Two M10 class 12.9 screws, 20 mm apart, clamp a chuck's gripping jaw to its slide by pulling on this nut, which also keeps the jaw square. Heights from the faces it pulls against: the slide's slot is 18.5 mm wide down to −7.5 and 12 mm wide above, the jaw's own 12 mm slot runs from 11.6 to 16.5, the screws' tips reach −6.5, and a guard plate blocks the way 8.3 mm inward of the inner screw, while outward the slide ends after 33.5 mm. The jaw grips with 8.2 kN, 15.5 mm above its toothed joint, coolant gets in, and users slide the nut along by hand to reset the jaw; 1,800 a year.

The grip tries to tip the jaw off its teeth with 8.2 kN × 15.5 mm = 127 N·m, and the screws' preload must hold it down. The nut's shoulders are only 2.5 mm wide a side, so it is milled from toughened 42CrMo4 bar and blackened.

Both threads are in one piece, which keeps their 20 mm spacing and stops the nut turning. They run through its full 20.5 mm height, twice the screw's diameter.

The foot is 17 mm wide and 5.5 mm high, loose enough to slide in the slot. The tongue is 11.95 mm wide and 15 mm high. It reaches 3.4 mm into the jaw's slot to keep the jaw square, and stops 1.5 mm below that slot's roof, so it can't hold the teeth apart.

The nut is 36 mm long and tapers at its inner end, which stays 0.8 mm short of the guard plate.

The model, in CadQuery:

```python
"""T-nut. Origin: on the inner screw's axis, level with the shoulders."""

import cadquery as cq

RUNNING_PLAY = 0.05
TONGUE_W, JAW_SCREW_PITCH = 12, 20
NUT_FROM, NUT_TO, NUT_NOSE = -7.5, 28.5, 6
NUT_W, NUT_FOOT, NUT_TONGUE = 17, 5.5, 15
NUT_TONGUE_W = TONGUE_W - RUNNING_PLAY
NUT_THREAD_TAP, NUT_THREAD_MOUTH = 10, 10.2


def both_sides(half):
    """A whole outline from its half on the +y side."""
    return [(x, -y) for x, y in half] + half[::-1]


NUT_OUTLINE = both_sides([(NUT_FROM, NUT_W / 2 - NUT_NOSE), (NUT_FROM + NUT_NOSE, NUT_W / 2), (NUT_TO, NUT_W / 2)])

beside_tongue = (
    cq.Workplane("XY")
    .rarray(1, NUT_TONGUE_W + NUT_W, 1, 2)
    .rect(2 * NUT_TO, NUT_W)
    .extrude(NUT_TONGUE)
)

nut = (
    cq.Workplane("XY")
    .workplane(offset=-NUT_FOOT)
    .polyline(NUT_OUTLINE)
    .close()
    .extrude(NUT_FOOT + NUT_TONGUE)
    .cut(beside_tongue)
    .faces(">Z")
    .workplane(origin=(0, 0, NUT_TONGUE))
    .pushPoints([(0, 0), (JAW_SCREW_PITCH, 0)])
    .cskHole(NUT_THREAD_TAP, NUT_THREAD_MOUTH, 90)
)

result = nut
```
